We need the crosspiece that holds the electric steering rack in the front of a small delivery vehicle. It joins two upright frame posts of S235 tube, 40 mm square, whose facing sides are 260 apart.

Take the midpoint between the posts as datum. The rack's two feet stand against the back of your part, 62 to the left and right of it. M10 × 55 bolts come from the front and need 15 of thread in the feet, so 40 remains between bolt head and foot. Each bolt runs in a steel sleeve, 16 outside and 40 long, which takes its clamping force.

The rack pushes sideways with up to 3.2 kN either way, on a line 32 behind the feet's seats. Expect road spray; the frame is powder coated when complete. We build 100 vehicles a year, with one each.

The 40 mm between bolt head and foot sets the depth, so I use the posts' own stock: 40 × 40 × 2 tube in S235, sawn to 260 and welded between them.

Two 16 mm holes, 124 apart, go through the front and rear walls for the sleeves. Without sleeves, the bolts would squeeze the 2 mm walls together. The holes are drilled in a jig, because they place the rack.

The rack's line lies 52 mm behind the tube's axis, so 3.2 kN makes a couple of 166 N m. With the ends taken as hinged, the tube bends with 43 N m at a bolt. With the tube's rounded corners, the section left beside the holes has 2,314 mm³, which gives 19 MPa. The direct push adds about 7. S235 has ample reserve, and the coat goes on with the frame.

The part in CadQuery (millimetres):

```python
"""Rack bar."""

import cadquery as cq

POST = (40, 40, 2)
RAIL_X = 150
RACK_SLEEVE = (16, 2.5, POST[0])
RACK_BOLT_X = 62


def make_tie_bar():
    width, height, wall = POST
    length = 2 * (RAIL_X - width / 2)
    inside = (
        cq.Workplane("XY")
        .box(length, width - 2 * wall, height - 2 * wall)
        .edges("|X")
        .fillet(wall)
    )
    return (
        cq.Workplane("XY")
        .box(length, width, height)
        .edges("|X")
        .fillet(2 * wall)
        .cut(inside)
    )


bolt_holes = (
    cq.Workplane("ZX")
    .pushPoints([(0, x) for x in (-RACK_BOLT_X, RACK_BOLT_X)])
    .circle(RACK_SLEEVE[0] / 2)
    .extrude(20, both=True)
)

result = make_tie_bar().cut(bolt_holes)
```
